A small indoor quadcopter of up to 125 g needs 600 bumpers a year, each serving the two rotors on one side and fitted by pupils without tools; it must keep 75 mm propellers off a flat wall in level flight and stop the motors from rising out of their friction seats under 0.48 N of thrust or when a propeller is pulled off. Take the midpoint between the motors, on the arms' top face, as datum: the 8.5 mm cans stand at (0, ±43) with tops at z = 2.4, the propeller hubs start at z = 3.9 and the blades at about z = 5, and the arms run at 45° toward the aircraft's centre at (43, 0). Behind each can the arm has a slot 7.7 mm wide between 1.4 mm flanges, about 9 mm wide below them, with stop lugs from 5.4 mm behind the motor's axis; nothing may reach beyond x = -49 or y = ±92.

One piece over both motors cannot swivel about either can. It is printed in PETG, top face down and retainers up, so the beads run round the hoops and carry a side blow along their length.

The rim's centreline has a 38.8 mm radius, against 37.5 mm at the blade tips. It is 1.6 mm wide and 2.6 mm high, and its outer edge stands about 2 mm beyond the blades. The top is at z = 3.2, under both hub and blades.

A fork with an 8.7 mm bore wraps 221° round each can. Its 0.6 mm lip closes in to 7 mm, 0.2 mm above the can, and so stops the motor from rising. Behind the can a 7.3 mm wide retainer fills the slot. Barbs 8.5 mm across snap under the flanges, and their square ends meet the lugs with 0.2 mm play, so a side bump cannot push the fork off. A 2 mm spoke and a 1.3 mm brace tie each fork to the rim.

The model, in CadQuery:

```python
"""Guard."""

import math
import cadquery as cq

ROTOR_PITCH = 86
MOTOR_D, MOTOR_L = 8.5, 20
MOTOR_Z = 2.4  # rear face above the floor
FRAME_H = 20
FLANGE_T = 1.4
THROAT = 7.7  # between the flanges, behind the motor
GUARD_H, GUARD_R = 2.6, 38.8
RIM_W, RIM_LEAN = 1.6, 0.4
BRIDGE = [(-16.8, 0), (-19.5, 7), (-25, 13), (-31, 19.7), (-35.8, 28.5), (-38.3, 37)]
CURL = [(21.5, 75.6), (26, 70.6), (27.7, 63)]
TAIL = [(26.5, 55.5, 1.8), (23.2, 49, 2.2), (18.3, 43.7, 2.9), (13, 40.9, 4.2), (7, 39.8, 5.8), (0, 39.8, 5.8)]  # x, y, width
SPOKE, SPOKE_W = ((-38.5, 39.3), (-25, 38.5), (-4, 39.8)), 2
BRACE, BRACE_W = ((-27, 38.4), (-36, 29.4)), 1.3
BRACE_BLEND = ((-32.6, 32.4), (-34.2, 28.9), (-34.1, 25.2))
FORK_BORE, FORK_D, FORK_FROM, FORK_TO = 8.7, 12.4, 205, 426
LIP_D, LIP_T, LIP_PLAY = 7, 0.6, 0.2  # the fork reaches over the can's top and holds the motor down
FORK_H = MOTOR_Z + MOTOR_L + LIP_PLAY + LIP_T - FRAME_H
PAD_R, PAD_BLEND = 12, 5  # the guard lies on the arm within this radius
RETAINER_R, RETAINER_BACK, RETAINER_H, RETAINER_PLAY, RETAINER_BARB = 6.4, 5.2, 4.8, 0.2, 0.4


def polar(radius, angle):
    return radius * math.cos(math.radians(angle)), radius * math.sin(math.radians(angle))


def both_sides(points):
    """A closed outline from its right half."""
    return [*points, *((-x, y) for x, y in reversed(points) if x)]


def bar(ends, width, height):
    """A straight bar with round ends."""
    a, b = (cq.Vector(*end) for end in ends)
    plane = cq.Plane(origin=(a + b) * 0.5, xDir=b - a, normal=(0, 0, 1))
    return cq.Workplane(plane).slot2D((b - a).Length + width, width).extrude(height)


def arc_slot(workplane, radius, width, start, end, height):
    """A bar with round ends, bent around the workplane's origin."""
    def cap(angle, way):
        (x, y), (dx, dy) = polar(radius, angle), polar(width / 2, angle + way)
        return x + dx, y + dy

    outer, inner, middle = radius + width / 2, radius - width / 2, (start + end) / 2
    return (
        workplane.moveTo(*polar(outer, start))
        .threePointArc(polar(outer, middle), polar(outer, end))
        .threePointArc(cap(end, 90), polar(inner, end))
        .threePointArc(polar(inner, middle), polar(inner, start))
        .threePointArc(cap(start, -90), polar(outer, start))
        .close()
        .extrude(height)
    )


def band(rows, lean, height):
    """The edges of a curved strip through rows of x, y, width and share of the lean; it starts square to the guard's middle."""
    points = [cq.Vector(x, y, height) for x, y, _, _ in rows]
    ways = [
        cq.Vector(0, 1, 0),
        *((c - b).normalized() + (b - a).normalized() for a, b, c in zip(points, points[1:], points[2:])),
        cq.Vector(-1, 0, 0),
    ]
    outward = [cq.Vector(-way.y, way.x, 0).normalized() for way in ways]
    run = [0.0]
    for a, b in zip(points, points[1:]):
        run.append(run[-1] + (b - a).Length)
    outer, inner = (
        cq.Edge.makeSpline(
            [p + n * (side * row[2] / 2 + lean * row[3]) for p, n, row in zip(points, outward, rows)],
            tangents=[ways[0], ways[-1]],
            parameters=run,
            scale=False,
        )
        for side in (1, -1)
    )
    return [
        outer,
        cq.Edge.makeLine(outer.endPoint(), inner.endPoint()),
        inner,
        cq.Edge.makeLine(outer.startPoint(), inner.startPoint()),
    ]


def rim(rows):
    """The guard's band, which leans out toward its lower edge."""
    low, high = band(rows, RIM_LEAN / 2, 0), band(rows, -RIM_LEAN / 2, FORK_H)
    faces = [cq.Face.makeFromWires(cq.Wire.assembleEdges(edges)) for edges in (low, high)]
    faces += [cq.Face.makeRuledSurface(a, b) for a, b in zip(low, high)]
    return cq.Workplane(obj=cq.Solid.makeSolid(cq.Shell.makeShell(faces)).fix())


def retainer():
    """The crescent that fills an arm's slot behind the motor and snaps under the flanges; the arm's root lies toward +x."""
    side, tip = THROAT / 2 - RETAINER_PLAY, THROAT / 2 + RETAINER_BARB
    catch = RETAINER_PLAY - FLANGE_T
    outline = both_sides([
        (side - 0.3, -RETAINER_H),
        (tip, catch - tip + side - 0.8),
        (tip, catch - tip + side),
        (side, catch),
        (side, FORK_H),
    ])
    limit = (
        cq.Workplane()
        .circle(RETAINER_R)
        .extrude(2 * RETAINER_H, both=True)
        # the barbs end square
        .union(cq.Workplane().rect(2 * RETAINER_BACK, MOTOR_D + 1).extrude(2 * RETAINER_H, both=True))
    )
    return cq.Workplane("YZ", origin=(3, 0, 0)).polyline(outline).close().extrude(RETAINER_R).intersect(limit)


def make_guard():
    motor = (0, ROTOR_PITCH / 2, 0)
    at_motor = cq.Workplane(origin=motor)
    hoop = [(x, motor[1] + y) for x, y in (polar(GUARD_R, angle) for angle in range(170, 69, -20))]
    rows = [
        *((x, y, RIM_W, 1) for x, y in BRIDGE + hoop + CURL),
        *((x, y, w, max(0.6 - 0.3 * k, 0)) for k, (x, y, w) in enumerate(TAIL)),
    ]
    fork_r, fork_w = (FORK_D + FORK_BORE) / 4, (FORK_D - FORK_BORE) / 2

    near, far = ([(x, y + side * SPOKE_W / 2) for x, y in SPOKE] for side in (-1, 1))
    spoke = (
        cq.Workplane()
        .moveTo(*near[0])
        .threePointArc(near[1], near[2])
        .lineTo(*far[2])
        .threePointArc(far[1], far[0])
        .close()
        .extrude(FORK_H)
    )
    blend = (
        cq.Workplane()
        .moveTo(*BRACE_BLEND[0])
        .threePointArc(BRACE_BLEND[1], BRACE_BLEND[2])
        .lineTo(*BRACE[1])
        .close()
        .extrude(FORK_H)
    )
    fork = arc_slot(at_motor, fork_r, fork_w + 0.1, FORK_FROM, FORK_TO, FORK_H)
    web = (
        at_motor.moveTo(*polar(fork_r + 0.8, 42))
        .threePointArc((7.6, 0.9), (12, -0.4))
        .lineTo(3, -2)
        .close()
        .extrude(FORK_H)
    )
    arms = spoke.union(bar(BRACE, BRACE_W, FORK_H)).union(blend).union(fork).union(web)
    guard = rim(rows).union(arms)

    # Away from the fork the guard is thinner
    guard = guard.cut(
        cq.Workplane("XZ", origin=motor)
        .polyline([
            (PAD_R, 0),
            (ROTOR_PITCH, 0),
            (ROTOR_PITCH, FORK_H - GUARD_H),
            (PAD_R + PAD_BLEND, FORK_H - GUARD_H),
        ])
        .close()
        .revolve(360, (0, 0), (0, 1))
    )
    guard = guard.union(retainer().rotate((0, 0, 0), (0, 0, 1), -45).translate(motor))

    # The lip, and under it the bore for the can
    at_lip = cq.Workplane(origin=(0, motor[1], FORK_H - LIP_T))
    lip = at_lip.transformed(rotate=(0, 0, FORK_FROM)).cylinder(
        LIP_T, fork_r, angle=FORK_TO - FORK_FROM, centered=(True, True, False)
    )
    guard = (
        guard.union(lip)
        .cut(at_lip.circle(FORK_BORE / 2).extrude(-3 * RETAINER_H))
        .cut(at_motor.circle(LIP_D / 2).extrude(FORK_H))
    )
    guard = guard.cut(
        at_motor.center(8.4, -2.6).polyline([(-1, -1), (2, 0.2), (-1, 1)]).close().extrude(FORK_H)
    )
    return guard.mirror("XZ", union=True)


result = make_guard()
```
